- Tip of a robot gripper's jaw. It holds a clear acrylic pallet by the edge of a window, and must not scratch it if the rubber wears.
- Mounts on a metal bar, 14 mm wide, whose flat front face runs 19 mm up from its lower end. That end is the datum.
- Two M2.5 threads in the bar's front, 3.5 and 11.5 mm above the datum.
- A rubber facing, 24 wide, 8 high and 1 thick, is stuck on the gripping side, 7 mm in front of the bar at most, with its lower edge 9.5 mm below the datum.
- The pallet's top lies 4 mm below the datum. Its window is 21 mm in the gripping direction and 32 mm across; the jaw enters it and opens by 4 mm.
- Grip: 40 N.
- 6,000 a year.

The block is of unfilled polyamide 6, which is softer than the pallet, yet stiff enough to hold 40 N beyond the end of the bar. Phenolic laminate is softer than metal too, but about as hard as acrylic, Rockwell M 105 against some 95, so where the rubber has worn through it could scratch the pallet. Polyamide 6 has about M 85, and the 2.7 MPa below is little for it. The shape is a block with one channel, so it is sawn, milled and countersunk in a jig, with no mould to pay for.

The block is 24 mm wide to back the whole facing, and 25.5 mm high. Its 14.2 mm channel straddles the bar with 0.1 mm a side, so the cheeks stop it from twisting and the two screws only clamp.

In front of the bar the polyamide is 5 mm thick. The grip acts about 6.8 mm below the bar's end, so that floor sees 40 x 6.8 / 100 = 2.7 MPa, even without the cheeks.

The screws are countersunk 0.15 mm below the surface and end above the facing, so no metal meets the pallet. With its facing the pad is 13 mm deep, which leaves room to open by 4 mm in the 21 mm window.

CAD program (CadQuery, mm):

```python
"""Jaw pad, of unfilled polyamide 6, which is softer than the acrylic pallet. z points up, and the datum, the bar's lower end, is at z = -37. The bar's front is at x = -17.5, and the jaw grips toward -x."""

import cadquery as cq

SUNK = 0.15  # a countersunk head under its face
CLEAR = {2.5: 2.9, 3: 3.4, 4: 4.5, 6: 6.6}


def countersink(screw):
    return 2.24 * screw + 2 * SUNK


FINGER_FACE = -3
JAW_DEEP = 14
JAW_THICK = 14.5
PAD = 5
PAD_TOP = -21
PAD_END = -46.5
PAD_DEEP = 24
PAD_LIP = 7
PAD_SCREWS = (-25.5, -33.5)

JAW_FACE = FINGER_FACE - JAW_THICK
PAD_TALL = PAD_TOP - PAD_END

# it straddles the bar
bar = cq.Workplane("XY", origin=(JAW_FACE, 0, PAD_END)).box(
    PAD_LIP, JAW_DEEP + 0.2, PAD_TALL, centered=(False, True, False)
)

result = (
    cq.Workplane("XY", origin=(JAW_FACE - PAD, 0, PAD_END))
    .box(PAD + PAD_LIP, PAD_DEEP, PAD_TALL, centered=(False, True, False))
    .cut(bar)
    .faces("<X")
    .workplane(origin=(0, 0, 0))
    .pushPoints([(0, z) for z in PAD_SCREWS])
    .cskHole(CLEAR[2.5], countersink(2.5), 90, depth=PAD)
)
```
